This part closes a surge protector's housing from below and grips the DIN rail. Millimetres; x and y from the rail's middle, z from its back.

- Rail: 35 wide, lips 1 thick, face at z 7.5. Hook the left lip rigidly.
- Latch for the right lip: strip 12 × 1, underside z 5.1, sliding 2.3 along x at y −9. Its spring pushes outward at x 39 with up to 14 N.
- Housing: inside 70 wide, 87.6 long above z 7.5. Windows at least 3 × 2.4: sides at x 0 (z 13), ±25.6 and ±41.2 (z 8.7); ends at y 0 and ±18 (z 11.5). Partitions 1.8 thick at y 0 and ±18 end at z 14.5, but at x 0 each has a foot, up to 5 wide, that reaches down to the neutral bar at z 10.2.
- Live terminals, 13.2 wide, at z 9 on the right, along y −27, −9 and 9 (L1, L2, L3) and 27 (N); a like terminal for PE on the left, along y 27; neutral bar along x 0, joined to N and branching left in the three phase poles.
- Clamp springs end at x ±42.45; back them against 90 N.
- 55 °C, V-0, 6.3 creepage between poles.
- 100,000 yearly.

One PA6-GF30 moulding locks to the housing, holds the rail and keeps the live terminals apart. At 100,000 a year a mould pays, and holes above the hooks and latch lips let it open straight.

Three hooks reach 1.5 mm behind the left lip. Their slot narrows from 1.8 to 0.9 mm, so the 1 mm lip wedges. The holes above them pierce the 1.5 mm plate beside the neutral bar. Collars therefore rise to z 12.8 and lengthen the way from bar to rail.

Each pole has a tray. The housing's partitions dip 3.5 mm below the trays' rims into 2 mm grooves, which lengthens the surface path between poles.

The end walls are only about 1 mm thick, but the housing stands about 0.13 mm behind them and shares the wire pull.

Ten barbs snap into the sides and six into the ends. Side barbs stand out 0.7 mm, but at most 0.45 mm beside the corners, where the housing's wall is stiff.

The part in build123d (millimetres):

```python
"""Bottom insert. Closes the housing from below; carries the bars and the latch"""

from build123d import *

DRAFT = 0.5
PLAY = 0.2
RIB = 1.2
CUT = Mode.SUBTRACT
RAIL_H = 7.5
RECESS_X, CATCH_X, SOLE = 17.7, 16, 2
LENGTH, PITCH, SIDE_WALL = 90, 18, 1
WIDTH = 4 * PITCH
END, SIDE = LENGTH / 2, WIDTH / 2
POLES = [(i - 1.5) * PITCH for i in range(4)]
BORDERS = [-PITCH, 0, PITCH]
TERMINALS = [(1, y) for y in POLES] + [(-1, POLES[3])]
COVER_Z = RAIL_H + 44  # DIN 43880: the housing's shoulders stay under the board's cover
SHOULDER = COVER_Z - 0.3
BEVEL_X = 40
BEVEL_Z = 46.5
SIDE_SNAPS = [(-41.2, 8.7, 3), (-25.6, 8.7, 3.3), (0, 13, 4.4), (25.6, 8.7, 3.3), (41.2, 8.7, 3)]  # x, z, width
SNAP_H, END_SNAP, END_SNAP_Z = 2.4, 3.6, 11.5
BARB_EASE = 0.2  # a barb's crest falls toward a corner, where the wall that rides over it is stiff
INSERT_L, INSERT_W, FOOT_X = LENGTH - 2 * (RIB + PLAY), WIDTH - 2 * (SIDE_WALL + PLAY), 44.6
PLATE_Z, REST_Z, RIB_Z, PARTITION_Z, RIM_Z, APRON_Z = 9, 11.6, 12.8, 14.5, 18, 24.5
HOOKS_Y, HOOK_W = [y - 3.9 for y in POLES[:3]], 5.6
BAR_T = 1.2
BAR_W = 13.2
SPINE_W = 5
TONGUE_X = 5.2
UPRIGHT_X = 22.7
CAGE_X = UPRIGHT_X + BAR_T / 2
GUIDE_W = 15
BACK_X = 42.45
LATCH_Y = POLES[1]
LATCH_Z = 5.1
LATCH_W = 12
LATCH_T = 1
LIPS_X = (27.5, 39)
LIP_L = 3
LIP_W = 1.2
POST_X = (39, 41)
LATCH_SPRING_D = 3.6


def span(middle, size):
    return middle - size / 2, middle + size / 2


def sided(sign, pair):
    return sign * pair[0], sign * pair[1]


def patch(u, v, mode=Mode.ADD):
    """A rectangle between two pairs of limits, in the open sketch."""
    with Locations((sum(u) / 2, sum(v) / 2)):
        Rectangle(abs(u[1] - u[0]), abs(v[1] - v[0]), mode=mode)


def block(way, x, y, z, mode=Mode.ADD, r=0, taper=DRAFT):
    """A rib or pocket in the open part. Along `way` it narrows from the first limit to the second."""
    plane, u, v, (root, tip) = {"x": (Plane.YZ, y, z, x), "y": (Plane.ZX, z, x, y), "z": (Plane.XY, x, y, z)}[way]
    with BuildPart() as prism:
        with BuildSketch(plane.offset(root)) as outline:
            patch(u, v)
            if r:
                fillet(outline.vertices(), r)
        extrude(amount=tip - root)
        if taper:
            draft(prism.faces().filter_by(plane, reverse=True), plane.offset(root), taper if tip > root else -taper)
    add(prism.part, mode=mode)


def barb(width, reach, height, corner=0):
    """A snap barb that stands out along +x: flat below, ramped above, and eased toward a corner at +y (1) or -y (-1)."""
    with BuildPart() as wedge:
        with BuildSketch(Plane.XZ):
            Polygon((-0.4, 0), (reach, 0), (reach, 0.5), (-0.4, height), align=None)
        extrude(amount=width / 2, both=True)
        if corner:
            split(bisect_by=Plane((reach - BARB_EASE / 2, 0, 0), z_dir=(width, corner * BARB_EASE, 0)), keep=Keep.BOTTOM)
    return wedge.part


def base_profile():
    """The base from the side, with the recess for the rail and the fixed hook, in which one lip wedges."""
    flank = [(34, SOLE), (42, 2.8), (END, RAIL_H), (END, BEVEL_Z), (BEVEL_X, SHOULDER)]
    with BuildSketch(Plane.XZ) as profile:
        Polygon((RECESS_X, RAIL_H), (RECESS_X, SOLE), *flank, *[(-x, z) for x, z in reversed(flank)],
                (-CATCH_X, SOLE), (-CATCH_X, 5.7), (-RECESS_X, 6.6), (-RECESS_X, RAIL_H), align=None)
        fillet([v for v in profile.vertices() if v.Y < 3 or v.Y >= BEVEL_Z], 1.2)
    return profile.sketch


def insert_windows():
    """Limits of the openings over the rail hooks and the latch's lips."""
    lips = [(span(x, LIP_L), span(LATCH_Y + s * (LATCH_W / 2 - 0.35), LIP_W + 0.1)) for x in LIPS_X for s in (-1, 1)]
    return [((-RECESS_X, -CATCH_X), span(y, HOOK_W)) for y in HOOKS_Y], lips


hooks, lips = insert_windows()
channel = span(LATCH_Y, LATCH_W + 2 * PLAY + 0.1)
edge_y, inside = INSERT_W / 2 - RIB / 2, span(0, 2 * BACK_X + 0.3)
with BuildPart() as insert:
    # feet and hooks
    for s in (-1, 1):
        block("z", sided(s, (RECESS_X, FOOT_X)), span(0, INSERT_W), (RAIL_H, 0))
        for y in BORDERS:
            block("z", sided(s, (INSERT_L / 2, END)), span(y, END_SNAP), (RAIL_H, 0), CUT, taper=0)
    for x, y in hooks:
        block("z", (x[0] - 1, x[1]), y, (RAIL_H, 0))
    extrude(base_profile(), SIDE, both=True, mode=Mode.INTERSECT)
    ribs_y = [-edge_y, channel[0] - 1.4, channel[1] + 1.4, 16, edge_y]
    for a, b in zip(ribs_y, ribs_y[1:]):
        for s in (-1,) if a < LATCH_Y < b else (-1, 1):
            block("z", sided(s, (RECESS_X + 1.6, 41)), (a + RIB / 2, b - RIB / 2), (SOLE, RAIL_H), CUT)
    # a tray for each pole, whose ends back the clamp springs; the housing's partitions dip into grooves between the trays
    block("z", span(0, INSERT_L), span(0, INSERT_W), (RAIL_H, APRON_Z))
    block("z", inside, span(0, WIDTH), (APRON_Z, RIM_Z), CUT)
    for y in POLES:
        block("z", inside, span(y, BAR_W + 0.55), (APRON_Z, PLATE_Z), CUT)
    for y in BORDERS:
        block("z", inside, span(y, 2), (APRON_Z, PLATE_Z), CUT)
        block("z", span(0, LENGTH), span(y, 2), (APRON_Z, PARTITION_Z - PLAY), CUT)
    block("z", span(0, SPINE_W + 0.6), span(0, 3 * PITCH), (RIM_Z, PLATE_Z), CUT)
    # ribs that locate the terminals and part them from the neutral bar; a spring lands on its rest when its wire is pulled
    for s, y in TERMINALS:
        block("z", span(s * (CAGE_X + 0.7), RIB), span(y, 7), (PLATE_Z, RIB_Z))
        block("z", span(s * (BACK_X - 4), 1.6), span(y, 8), (PLATE_Z, REST_Z))
        if (s, y) != TERMINALS[3]:
            block("z", span(s * (TONGUE_X - 0.8), RIB), span(y, GUIDE_W), (PLATE_Z, RIB_Z))
    # latch guide: channel, spring groove, post and lips; openings over lips and hooks
    block("z", (RECESS_X - 1, END + 1), channel, (SOLE, LATCH_Z + LATCH_T + PLAY), CUT)
    block("z", (INSERT_L / 2, END + 1), span(LATCH_Y, PITCH), (SOLE, RAIL_H), CUT, taper=0)
    block("z", (RECESS_X - 1, POST_X[0]), span(LATCH_Y, LATCH_SPRING_D + 0.8), (LATCH_Z, RAIL_H), CUT, taper=0)
    block("z", POST_X, span(LATCH_Y, LATCH_SPRING_D), (RAIL_H, 2.8), taper=0)
    for x, y in lips:
        block("z", x, y, (LATCH_Z - 0.1, 2.7), taper=0)
        block("z", x, y, (PLATE_Z, LATCH_Z - 0.1), CUT)
    for x, y in hooks:
        block("z", (x[0] - RIB, x[1] + RIB), (y[0] - 0.6, y[1] + RIB), (PLATE_Z, RIB_Z))
        block("z", x, y, (RIB_Z, RAIL_H), CUT, taper=0)
    # barbs, shallower at the housing's stiff corners
    for s in (-1, 1):
        for x, z, width in SIDE_SNAPS:
            corner = -s * x / abs(x) if abs(x) > BEVEL_X else 0
            with Locations(Location((x, s * (INSERT_W / 2 - 0.1), z - SNAP_H / 2 + PLAY), (0, 0, s * 90))):
                add(barb(width - 0.6, 0.55 if corner else 0.8, SNAP_H - PLAY, corner))
        with Locations([Location((s * INSERT_L / 2, y, END_SNAP_Z - END_SNAP / 2 + PLAY), (0, 0, 90 - s * 90)) for y in BORDERS]):
            add(barb(END_SNAP - 0.6, 0.6, 3))

result = insert.part
```
